- Carries a bought laser welding head of about 1.4 kg on a plastic insulator. The head must stay electrically apart from the clamping screws.
- Datum: the insulator's face is x = 0; y sideways, z up.
- Insulator: y = ±55, z = −4 to −48. Four M5 screws pass through at (y, z) = (−45, −12.5), (2, −12.5), (−29, −27) and (18, −27), with 4 kN each. Each has a Ø7 insulating bush with a Ø13.5 collar; collar, washers and screw head stack 6.2 mm high. Two Ø5 pins at (−47, −40) and (21, −40).
- Head: flat face with four M4 threads, 9 deep, at y = −16 and 14, z = −58 and −78. Ø5 pins at (18, −12) and (−1, −79), the second a diamond pin with a round shank.
- All pins are fixed in this part and stand out 6 mm.
- A cable arm sits on the top edge, z = −4, with two M4 screws at x = 4.5, y = −16 and −28.
- The head comes off for service while the insulator stays clamped.
- 400 a year.

The clamping screws are at the arm's potential and the head is not, so their heads must not reach the head's face. Each lies in a Ø14 counterbore, 7 mm deep. The stack is 6.2 mm high, which leaves about 0.8 mm of air.

That depth sets the plate at 10 mm, with 3 mm left under each collar. The collar presses on 105 mm², so 4 kN gives 38 N/mm², which 6061 bears easily.

The plate is 84 mm wide and 88 mm high. It reaches 44 mm below the insulator, and the head's four M4 screws go in there from behind. They can be undone while the insulator stays clamped. Their heads are sunk 4.5 mm.

The holes for all four pins are a press fit and 6.5 mm deep, so none breaks through. The two M4 threads in the top edge run down between the counterbores. I mill it from plate, with both faces and the edge holes in plain reach.

The model, in FreeCAD:

```python
"""Head plate. The insulator's face, x = 0 in the brief, is at x = 94 here; y and z are the same."""

import math
import FreeCAD as App
import Part
from FreeCAD import Vector

PITCH = {3: 0.5, 4: 0.7, 5: 0.8, 6: 1, 8: 1.25, 10: 1.5}
TAP_DRILL = {3: 2.5, 4: 3.3, 5: 4.2, 6: 5, 8: 6.8, 10: 8.5}
CLEARANCE = {3: 3.4, 4: 4.5, 5: 5.5, 6: 6.6, 8: 9, 10: 11}
COUNTERBORE = {3: 6.5, 4: 8, 5: 10, 6: 11}
DRILL_POINT = 140
PRESS, SLIDE = 0.01, 0.01  # on the radius: off the seats of dowels and bearings that are pressed in, and on to those that slide
BLOCK_X = 74
M4_SUNK = 4.5
INSULATOR, MOUNT_DROP = (20, 110, 44), 4
HEAD_PLATE, HEAD_PLATE_Y = (10, 84, 88), -13
MOUNT_X = BLOCK_X + INSULATOR[0]
HEAD_X = MOUNT_X + HEAD_PLATE[0]
PLATE_SCREWS = ((-45, -12.5), (2, -12.5), (-29, -27), (18, -27))
PLATE_SUNK = (14, 7)
BUSH_HOLE = 7
MOUNT_DOWEL, MOUNT_DOWEL_DEPTH = (5, 12), 6.5  # diameter and length, and the holes' depth; two in each face
PLATE_DOWELS = ((-47, -40), (21, -40))
HEAD_DOWELS = ((18, -12), (-1, -79))
HEAD_SCREWS = ((-16, -58), (14, -58), (-16, -78), (14, -78))
ARM_SCREWS = (-16, -28)


def on_face_x(x, spots, way=1):
    return [App.Placement(Vector(x, y, z), App.Rotation(Vector(0, 1, 0), 90 * way)) for y, z in spots]


def half_section(*points):
    """A turned piece's half section from (r, z) corners."""
    line = [Vector(r, 0, z) for r, z in points]
    return Part.Face(Part.makePolygon(line + line[:1]))


def point_depth(d, point=DRILL_POINT):
    return d / 2 / math.tan(math.radians(point / 2))


def pilot_depth(d, depth):
    return depth + 2 * PITCH[d]


def drilled(d, depth):
    """A hole from z = 0 down, with the drill's point."""
    return revolve_alone((0, 0), (d / 2, 0), (d / 2, -depth), (0, -depth - point_depth(d)))


def tapped(d, depth):
    """A blind tapped hole with its deeper pilot."""
    core, floor = TAP_DRILL[d], pilot_depth(d, depth)
    return revolve_alone((0, 0), (d / 2, 0), (d / 2, -depth), (core / 2, -depth), (core / 2, -floor), (0, -floor - point_depth(core)))


def counterbored(head, shank, sunk, depth):
    return revolve_alone((0, 0), (head / 2, 0), (head / 2, -sunk), (shank / 2, -sunk), (shank / 2, -depth), (0, -depth))


def revolve_alone(*points):
    return half_section(*points).revolve(Vector(0, 0, 0), Vector(0, 0, 1), 360)


def cut(piece, cutter, places):
    """Takes a cutter out of the piece, at each place."""
    return piece.cut([cutter.transformed(place.toMatrix()) for place in places])


def dowel_hole(pressed):
    """For a dowel of the head mount."""
    return drilled(MOUNT_DOWEL[0] + (-2 * PRESS if pressed else 2 * SLIDE), MOUNT_DOWEL_DEPTH)


def conduit_arm_screws(z):
    return [App.Placement(Vector(MOUNT_X + 4.5, y, z), App.Rotation()) for y in ARM_SCREWS]


plate = Part.makeBox(*HEAD_PLATE, Vector(MOUNT_X, HEAD_PLATE_Y - HEAD_PLATE[1] / 2, -MOUNT_DROP - HEAD_PLATE[2]))
plate = cut(plate, counterbored(PLATE_SUNK[0], BUSH_HOLE, PLATE_SUNK[1], HEAD_PLATE[0]), on_face_x(HEAD_X, PLATE_SCREWS))
plate = cut(plate, counterbored(COUNTERBORE[4], CLEARANCE[4], M4_SUNK, HEAD_PLATE[0]), on_face_x(MOUNT_X, HEAD_SCREWS, -1))
plate = cut(plate, tapped(4, 10), conduit_arm_screws(-MOUNT_DROP))
plate = cut(plate, dowel_hole(pressed=True), on_face_x(MOUNT_X, PLATE_DOWELS, -1) + on_face_x(HEAD_X, HEAD_DOWELS))

result = plate
Part.show(result)
```
